- Frames and protects the touch display of a floor robot, on an arm that folds. People tap it, lean on it and see it first.
- Datum: centre of the front face; depths measured back from it, in mm.
- Display: 217 x 136 active, standing 2.5 proud of a body 236 x 152 x 12. Fixing ears with 3.4 holes at 252 x 100, their front faces 10 behind the body's front. Electronics reach 9 behind the body; the plug and cable need 15 more.
- Back: a 3 thick aluminium plate on the arm, with M3 countersunk holes at 268 x 152. It should sit inside the rim.
- When folded, the housing drops into a bay 295 wide.
- No screws visible from the front.
- 200 a year.

Everything must be fixed from behind, so the front needs bosses on its inside. Vacuum forming cannot make them, and a print would need finishing on the face people look at. That settles injection moulding in ABS, even at 200 a year.

The shell is 292 x 176 mm at its open back, 1.5 mm clear of the bay on each side, and tapers by 1° to leave the mould. The face is 3 mm thick, the sides about 2.5 mm. Depth adds up from the front: 3 mm of face, 12 of display body, 9 of electronics, 15 for the plug and 3 of back plate make 42 mm.

A 217.6 x 136.6 mm window takes the active area. Four short bosses, 10 mm tall, meet the display's ears and are cored at 2.4 mm for tapping screws. Four long corner bosses stop 3 mm below the rim, so the back plate sits flush. They take brass M3 inserts, since the back comes off for repairs, and a rib ties each to the side wall.

The corner bosses must not leave sink marks in the face people see first. Their walls are 2.75 mm thick at the foot, where a 3 mm face bears about 1.8. Set plainly on the face, they would gather too much plastic there: the largest ball that fits inside the joint would be 3.6 mm across. So a groove 1 mm deep and 2 mm wide runs round each of these bosses in the inside of the face, and the boss's hole goes 1 mm into the face as well. That brings the ball down to about 3 mm, the thickness of the face itself. The ribs are 1.5 mm at the foot, which is all that the side bears. They stand on the floor of the groove, since a groove that passed under them could not leave the mould.

CAD program (build123d, mm):

```python
"""Screen housing."""

import math
from build123d import *

def tan(a):
    return math.tan(math.radians(a))


SCREEN = (217, 136)
HOUSING_W, HOUSING_H, HOUSING_D, BACK_T = 292, 176, 42, 3
SIDES = (1, -1)
CUT = Mode.SUBTRACT
ON_BASE = (Align.CENTER, Align.CENTER, Align.MIN)


def grid(place, dx, dy):
    return [place * Pos(i * dx / 2, j * dy / 2, 0) for i in SIDES[:2 if dx else 1] for j in SIDES[:2 if dy else 1]]


def along(places, dz, flip=False):
    return [p * Pos(0, 0, dz) * Rot(180 * flip, 0, 0) for p in places]


BACK_PITCH, DISPLAY_PITCH = (268, 152), (252, 100)


def rods(places, d, z0, z1, mode=Mode.ADD):
    with Locations(*along(places, z0)):
        Cylinder(d / 2, z1 - z0, align=ON_BASE, mode=mode)


def prism(place, shape, z0, z1, mode=Mode.ADD):
    """A flat shape, laid on the place and drawn out along its z axis."""
    laid = place * Pos(0, 0, z0)
    extrude(shape.moved(laid), z1 - z0, dir=Plane(laid).z_dir, mode=mode)


def drafted(places, w, h, r, z0, z1, mode=Mode.ADD, angle=1):
    """A rounded block of these sizes at z0, which narrows toward z1."""
    less = abs(z1 - z0) * tan(angle)
    for place in places:
        loft([rounded(w - 2 * k, h - 2 * k, r - k).moved(place * Pos(0, 0, z)) for k, z in ((0, z0), (less, z1))], ruled=True, mode=mode)


def cones(places, d, z0, z1, mode=Mode.ADD):
    """Bosses and core pins of this diameter at z0, which narrow toward z1."""
    with Locations(*along(places, z0, z1 < z0)):
        Cone(d / 2, d / 2 - abs(z1 - z0) * tan(0.7), abs(z1 - z0), align=ON_BASE, mode=mode)


PLAN = Location()
ORIGIN = [PLAN]


def rounded(w, h, r, u=0, v=0):
    with BuildSketch() as sketch:
        with Locations((u, v)):
            RectangleRounded(w, h, r)
    return sketch.sketch


def creases(part):
    """The edges at which two faces meet at an angle, with the normals of both."""
    normals = {}
    for face in part.faces():
        for edge in face.edges():
            normals.setdefault(edge, []).append(face.normal_at(edge @ 0.5))
    return {e: n for e, n in normals.items() if len(n) == 2 and n[0].get_angle(n[1]) > 1}


def hollow_edges(part):
    """The creases that are inside corners."""
    return [e for e, n in creases(part).items() if part.is_inside(e @ 0.5 + (n[0] - n[1]).normalized() / 2)]


def screen_body():
    with BuildPart() as piece:
        drafted(ORIGIN, HOUSING_W, HOUSING_H, 10, -HOUSING_D, 0)
        fillet(piece.faces().sort_by(Axis.Z)[-1].edges(), 3)
    return piece.part


corners, mounts, seat = grid(PLAN, *BACK_PITCH), grid(PLAN, *DISPLAY_PITCH), BACK_T - HOUSING_D
with BuildPart() as piece:
    add(screen_body())
    drafted(ORIGIN, HOUSING_W - 5, HOUSING_H - 5, 7.5, -HOUSING_D, -3, CUT)
    fillet(hollow_edges(piece.part), 1)
    prism(PLAN, rounded(SCREEN[0] + 0.6, SCREEN[1] + 0.6, 3), -3, 0, CUT)
    rods(corners, 12.4, -3, -2, CUT)  # leaves a groove round each corner boss, against sink marks
    cones(corners, 8.4, -2, seat)
    drafted(grid(PLAN, HOUSING_W - 11, BACK_PITCH[1]), 9, 1.5, 0.6, -2, seat, angle=0.6)
    cones(mounts, 6, -3, -13)
    rods(corners, 4, seat, seat + 7, CUT)
    cones(corners, 3.8, seat, -2, CUT)
    cones(mounts, 2.4, -13, -3, CUT)

result = piece.part
```
